The neck ties a two-part head to a two-part body, both of thin sheet. Both are closed round it from front and back, and nobody can reach inside afterwards.
- The body's top is at height 0 and the head's chin at height 5 mm.
- Each has an opening 16.2 mm wide and 16.7 mm from front to back, split in the middle by the seam.
- Walls are 0.25 mm thick. The rear half of the body and the front half of the head each lie a further 0.28 mm inside the outline.
- Inside the head, the chin's flat ends 8.5 mm from the seam and rises from there with a radius of 2.75 mm.
- Toward the sides, the chin's flat ends 10.5 mm from the middle. From there its outside rises with a radius of 3.5 mm on the rear half and 3.22 mm on the front half.
- The toy may be lifted by its head: 1.1 N.
- The neck is visible all round; no gap over 0.3 mm may show at the openings.
- 100,000 a year; indoor use.

Since nothing can be folded after closing, the neck brings its hooks with it. It is a band of 0.25 mm DC01, blanked flat, with four lugs bent first and the band then wrapped on a multi-slide. The ends meet at one side with a 0.2 mm gap; no weld is needed, because the closed shells hold the shape.

The band is 21 × 16.5 mm outside and 5 mm high, wider than the 16.2 mm openings, and leaves 0.1 mm at their front and rear. The lugs are 16 mm wide and turn outward at front and rear, two into the head and two into the body. Each stands off by the wall that it passes, 0.25 or 0.53 mm. The upper ones stand 0.16 mm higher still, because their tips bear on the chin's rising edge.

The chin sets the band's width. At 21 mm its sides stand where the chin's flat ends, and the front half of the head is 0.28 mm above them, within the 0.3 mm that may show. The sides of a 23 mm band would stand 1 mm beyond the flat, and there the gap would be 0.28 + 0.17 = 0.45 mm, 0.15 mm too much.

Lifted by the head, each lug carries 0.55 N on a lever of at most 1.8 mm, or some 6 MPa in bending.

The model, in build123d:

```python
"""Neck."""

from math import asin, cos
from build123d import *

TIN = 0.25
UNDER = TIN + 0.03  # a wall with its lacquer: the half that goes inside the lap is this much smaller
TAB_LEG = 1.8
SHOULDER_Z = 100
CHIN_Z = 105
HEAD_DEPTH = 11.5
HEAD_EDGE = 3
NECK, NECK_R = (21, 16.5), 1  # no wider than the chin's flat, or a gap shows under the head's front
NECK_SEAM, LUG_W, LUG_R, HEAD_LUG = 0.2, 16, 0.15, 1.3  # the halves of head and body close on the neck's lugs


def strip(width, t, radius, points, tip=0):
    """A strip, wide along y, whose middle runs through points (x, z); radius is the inside of its bends."""
    with BuildPart() as part:
        with BuildLine(Plane.XZ) as middle:
            FilletPolyline(*points, radius=radius + t / 2) if len(points) > 2 else Line(*points)
        with BuildSketch(Plane(middle.line @ 0, x_dir=(0, 1, 0), z_dir=middle.line % 0)):
            Rectangle(width, t)
        sweep()
        if tip:
            fillet(part.faces().sort_by_distance((points[-1][0], 0, points[-1][1]))[0].edges().sort_by(SortBy.LENGTH)[:2], tip)
    return part.part


CHIN_RISE = (HEAD_EDGE - TIN) * (1 - cos(asin(((NECK[1] - TIN) / 2 + HEAD_LUG - HEAD_DEPTH + HEAD_EDGE) / (HEAD_EDGE - TIN))))
NECK_WALLS = ((-1, UNDER + TIN + CHIN_RISE, TIN), (1, TIN + CHIN_RISE, UNDER + TIN))
NECK_H = CHIN_Z - SHOULDER_Z

with BuildPart() as part:
    with BuildSketch():
        RectangleRounded(*NECK, NECK_R + TIN)
        RectangleRounded(NECK[0] - 2 * TIN, NECK[1] - 2 * TIN, NECK_R, mode=Mode.SUBTRACT)
        with Locations((NECK[0] / 2, 0)):
            Rectangle(2, NECK_SEAM, mode=Mode.SUBTRACT)
    extrude(amount=NECK_H)
    for side, head, body in NECK_WALLS:
        for z, way, corner, leg in ((NECK_H, 1, head + TIN / 2, HEAD_LUG), (0, -1, body + TIN / 2, TAB_LEG)):
            place = Plane((0, side * (NECK[1] - TIN) / 2, z), x_dir=(0, 0, way), z_dir=(0, side, 0))
            add(place * strip(LUG_W, TIN, LUG_R, [(-TIN, 0), (corner, 0), (corner, leg)], tip=leg / 2))

result = part.part
```
